A take-out robot of about 400 kg is test-run on a floor stand. This part closes the top of the stand and takes the robot's foot.

- The foot is a steel plate of 400 x 230 mm, 20 mm thick. From its centre it has four holes for M16 bolts on 330 x 90 mm, and it locates on two 12 mm dowels at 165 mm either side, one in a round hole and one in a slot.
- Below stand two square steel tubes, 100 mm wide with 5 mm walls, centred 87 mm either side of the same centre.
- Bolts go in from above and are tightened by one person, who can't also hold a nut below.
- Worst load: 17 kN of pull on one bolt, when the robot runs into its end stop.
- Indoor workshop, oil mist.
- 300 a year.

The plate must hold bolts without nuts and join steel tubes, so I use weldable S235, laser-cut to the foot's own 400 x 230 mm outline and painted with the stand.

The thickness comes from the threads. At 20 mm an M16 has 1.25 diameters of engagement. Bending is mild: a bolt lies 28 mm outside the tube's face, so 17 kN x 28 mm on half the plate's width (115 x 20 mm) gives 62 MPa.

The four M16 threads go right through, so they can be tapped without a blind bottom. The dowel holes are reamed to 11.97 mm from the top, with a 0.5 mm lead-in, so the dowels stay in this plate when the robot is lifted off. Plain round holes will do for both, because the slot in the foot takes up any error in their spacing.

CAD program (OpenSCAD, mm):

```openscad
// Stand top.

$fn = 96;

PIN_PRESS = -0.03;
LEAD_IN = 0.5;
FOOT_L = 400;
FOOT_W = 230;
STAND_TOP_T = 20;
FOOT_HOLES = grid(330, 90);  // as in the robot's foot
FOOT_DOWELS = sides([[165, 0]]);
FOOT_DOWEL_D = 12;
CORNER_R = 4;
FOOT_HOLE_D = 16;
eps = 0.01;

// The four corners of a hole pattern about (u, v).
function grid(width, height, u = 0, v = 0) =
    [for (a = [-1, 1], b = [-1, 1]) [u + a * width / 2, v + b * height / 2]];

// The points and their mirror images in the first coordinate.
function sides(points) = [for (s = [-1, 1], p = points) [s * p[0], p[1]]];

module centred(width, height, r) {
    offset(r = r)
        square([width - 2 * r, height - 2 * r], center = true);
}

module holes(d, depth, points) {
    for (p = points)
        translate([p[0], p[1], -eps])
            cylinder(d = d, h = depth + 2 * eps);
}

// Bored or reamed seats with a lead-in at the top.
module seats(d, mouth, points) {
    for (p = points)
        translate([p[0], p[1], 0])
            rotate_extrude()
                polygon([
                    [0, -eps],
                    [d / 2, -eps],
                    [d / 2, mouth - LEAD_IN],
                    [d / 2 + LEAD_IN + eps, mouth + eps],
                    [0, mouth + eps]
                ]);
}

difference() {
    linear_extrude(STAND_TOP_T)
        centred(FOOT_L, FOOT_W, CORNER_R);
    holes(FOOT_HOLE_D, STAND_TOP_T, FOOT_HOLES);
    seats(FOOT_DOWEL_D + PIN_PRESS, STAND_TOP_T, FOOT_DOWELS);
}
```
